- Carries sensors, a tube's end bearing, a circuit board and a cover at the back of a robot wrist joint.
- Datum: the brake's rear face; angles from the housing's port.
- Brake: Ø53, with a Ø38.96 centring rim 1.5 high and three M3 screws on Ø46 at 0°, 120°, 240°.
- Bearing: 12 × 18 × 4, from 6.5 to 10.5.
- Two Ø21 encoder rings on the axis, tracks at 3.9 to 5.9 and 11.9 to 13.9. Each needs a read head 6.5 × 16 × 3, 0.5 off its rim, with two M2 screws 11 apart: the lower at 210°, the upper at 150°.
- Cover: M3 screws on Ø64 at 60°, 180°, 300°, bearing at 11.5. Inside it is Ø72.
- Board: three M2.5 standoffs on Ø48, same angles.
- Motor wires rise at 270°, radius 21; the lower head's flat lead leaves sideways.
- Three Ø2 wires pass at 0° and the brake's lead at 90°, both at a radius of about 32.
- 900 a year.

Both encoder rings are on the axis, one below the bearing and one above, so a single floor can serve both. It is 5 mm thick, from 6.5 to 11.5: one read head hangs beneath it and the other stands on top. The bearing is pressed into its middle with retaining compound, as the press is only 0.01 mm and the aluminium seat widens by that much more than the steel ring when 50 K warmer.

Below the floor a hub of Ø53 outside and Ø39 inside sits on the brake and is centred by its rim. Long screws through hub and brake hold everything together; their heads are sunk by 2 mm.

Three lugs, 6.4 mm wide, reach out to the cover's screws. Between them the floor is only Ø54, which leaves room for cables along the edge. 5.5 mm fillets blend the lugs in.

A 6 mm slot, open to the outside, lets the motor's wires past. The hub's wall is too thin to close behind them, so the slot runs right through it. A second slot, 7 mm wide, takes the flat lead. The part is turned from Ø75 6061 bar, then milled; usual thick tube has too wide a bore for the Ø16 lip over the bearing.

CAD program (FreeCAD, mm):

```python
"""Small encoder bracket. Its origin is the joint's, 32.3 below the brake's rear face; +z points to the cover and +x to the port."""

import math
import FreeCAD as App
import Part
from FreeCAD import Vector

CLEAR = {2: 2.4, 2.5: 2.9, 3: 3.4, 4: 4.5, 5: 5.5, 6: 6.6, 8: 9}
COUNTERBORE = {3: 6, 5: 9, 6: 10.5}
FINE = 0.01  # the bearing's seat is this much under its outer ring, for a light press

# outside
cap_circle, cap_screws = 64, (60, 180, 300)
# gear unit, size 14
gear_face, gear_length = -42.5, 34
# motor shaft, bearings and seals
front = (25, 32, 4)
front_lip = 0.8
# motor, carrier and brake
stack, end_turn, overhang, rear_wall = 12, 2.5, 0, 6
brake, brake_height, brake_circle, brake_m, brake_sink = 53, 10, 46, 3, 2
lead_radius, lead_hole = 21, 5
# centre tube, encoders and board
tail_bearing = (12, 18, 4)
magnet, cavity, lug_fillet = 21, 39, 5.5
post_circle, post_m = 48, 2.5
# connectors: direction
sockets = {"motor": 270, "output encoder": 150, "motor encoder": 210}

LEAD_SLOT = 7  # the way out for the motor encoder's flat lead
CAVITY_HEIGHT, FLOOR = 6.5, 5  # of the encoder bracket
HEAD_DEPTH, HEAD_HOLES, HEAD_GAP = 6.5, 11, 0.5  # encoder read head
GEAR_RECESS = 2.5
SHAFT_SEAL_WIDTH = 4
BRAKE_SCREWS = (0, 120, 240)
POSTS = (60, 180, 300)

# heights along a joint's axis, from the output to the cap
gear_back = gear_face + gear_length
shaft_z = gear_back - GEAR_RECESS
seal_z = shaft_z + 0.5
front_z = seal_z + SHAFT_SEAL_WIDTH + front_lip
front_top = front_z + front[2]
flange_top = front_top - overhang
stack_z = flange_top + 0.5 + end_turn
wall_z = stack_z + stack + end_turn + 0.5
brake_z = wall_z + rear_wall
bracket_z = brake_z + brake_height
floor_z = bracket_z + CAVITY_HEIGHT
floor_top = floor_z + FLOOR
head_radius = magnet / 2 + HEAD_GAP + HEAD_DEPTH / 2

ORIGIN = Vector(0, 0, 0)
UP = Vector(0, 0, 1)


def polar(radius, angle):
    return radius * math.cos(math.radians(angle)), radius * math.sin(math.radians(angle))


def circle_of(diameter, angles, z=0):
    return [Vector(*polar(diameter / 2, angle), z) for angle in angles]


def chamfered(corners):
    """(radius, z) points from (diameter, z) corners; a third number chamfers its corner."""
    points, flat = [], [(c[0] / 2, c[1]) for c in corners]
    for k, (corner, here) in enumerate(zip(corners, flat)):
        if len(corner) == 2:
            points.append(here)
            continue
        for other in (flat[k - 1], flat[(k + 1) % len(flat)]):
            share = corner[2] / math.dist(here, other)
            points.append(tuple(a + (b - a) * share for a, b in zip(here, other)))
    return points


def half_section(corners):
    points = [Vector(r, 0, z) for r, z in chamfered(corners)]
    return Part.Face(Part.makePolygon(points + points[:1]))


def bore(shape, places, diameter, depth):
    """Flat-bottomed holes, down from each place."""
    for place in places:
        shape = shape.cut(Part.makeCylinder(diameter / 2, depth, place - UP * depth))
    return shape


def head_screws(which):
    """A read head's screws: the output encoder's head sits on the bracket's floor, the motor encoder's under it."""
    turn = App.Rotation(UP, sockets[which])
    return [turn.multVec(Vector(head_radius, side * HEAD_HOLES / 2, floor_top)) for side in (1, -1)]


def bracket_section():
    across, (_, outside, width) = cap_circle + 7, tail_bearing
    return [(cavity, bracket_z, 0.3), (brake, bracket_z, 0.3), (brake, floor_z), (across, floor_z), (across, floor_top), (outside - 2, floor_top, 0.2),
            (outside - 2, floor_z + width), (outside - FINE, floor_z + width), (outside - FINE, floor_z, 0.3), (cavity, floor_z)]


def lead_slot():
    """The way for the motor's wires past brake and bracket."""
    start, half = lead_radius + 1.5, (lead_hole + 1) / 2
    end = Part.Arc(Vector(start, half, 0), Vector(start - half, 0, 0), Vector(start, -half, 0)).toShape()
    sides = Part.makePolygon([Vector(start, -half, 0), Vector(start + 20, -half, 0), Vector(start + 20, half, 0), Vector(start, half, 0)])
    return Part.Face(Part.Wire([end] + sides.Edges)).rotated(ORIGIN, UP, sockets["motor"])


def bracket_outline():
    """A disc with a lug for each cap screw."""
    disc, end, half = brake / 2 + 0.5, cap_circle / 2, 6.4 / 2
    pitch = 360 / len(cap_screws)
    # centre of the fillet between disc and lug, its middle and its end on the disc
    y = half + lug_fillet
    x = math.sqrt((disc + lug_fillet) ** 2 - y ** 2)
    lean = math.degrees(math.atan2(y, x))
    dx, dy = polar(lug_fillet, 225 + lean / 2)
    tx, ty = polar(disc, lean)
    lug = [
        Part.Arc(Vector(tx, -ty, 0), Vector(x + dx, -y - dy, 0), Vector(x, -half, 0)).toShape(),
        Part.LineSegment(Vector(x, -half, 0), Vector(end, -half, 0)).toShape(),
        Part.Arc(Vector(end, -half, 0), Vector(end + half, 0, 0), Vector(end, half, 0)).toShape(),
        Part.LineSegment(Vector(end, half, 0), Vector(x, half, 0)).toShape(),
        Part.Arc(Vector(x, half, 0), Vector(x + dx, y + dy, 0), Vector(tx, ty, 0)).toShape(),
        Part.Arc(Vector(tx, ty, 0), Vector(*polar(disc, pitch / 2), 0), Vector(*polar(disc, pitch - lean), 0)).toShape(),
    ]
    return Part.Face(Part.Wire([edge.rotated(ORIGIN, UP, angle) for angle in cap_screws for edge in lug]))


# the leads whose slots run right through the bracket's hub, and their widths; the small hub is too thin to keep a wall behind the motor's wires
hub_slots = {"motor encoder": LEAD_SLOT, "motor": lead_hole + 1}

height = UP * (floor_top - bracket_z)
piece = half_section(bracket_section()).revolve(ORIGIN, UP, 360)
piece = piece.common(bracket_outline().translated(UP * bracket_z).extrude(height))
for which, width in hub_slots.items():
    slot = Part.makeBox(brake / 2, width, CAVITY_HEIGHT, Vector(cavity / 2 - 2, -width / 2, bracket_z))
    piece = piece.cut(slot.rotated(ORIGIN, UP, sockets[which]))
piece = piece.removeSplitter()
piece = piece.cut(lead_slot().translated(UP * bracket_z).extrude(height))
piece = bore(piece, circle_of(brake_circle, BRAKE_SCREWS, floor_top), CLEAR[brake_m], 20)
piece = bore(piece, circle_of(brake_circle, BRAKE_SCREWS, floor_top), COUNTERBORE[brake_m], brake_sink)
piece = bore(piece, circle_of(cap_circle, cap_screws, floor_top), 3, FLOOR)
piece = bore(piece, circle_of(post_circle, POSTS, floor_top), post_m, 20)
piece = bore(piece, head_screws("output encoder") + head_screws("motor encoder"), 2, FLOOR)

result = piece.removeSplitter()
Part.show(result)
```
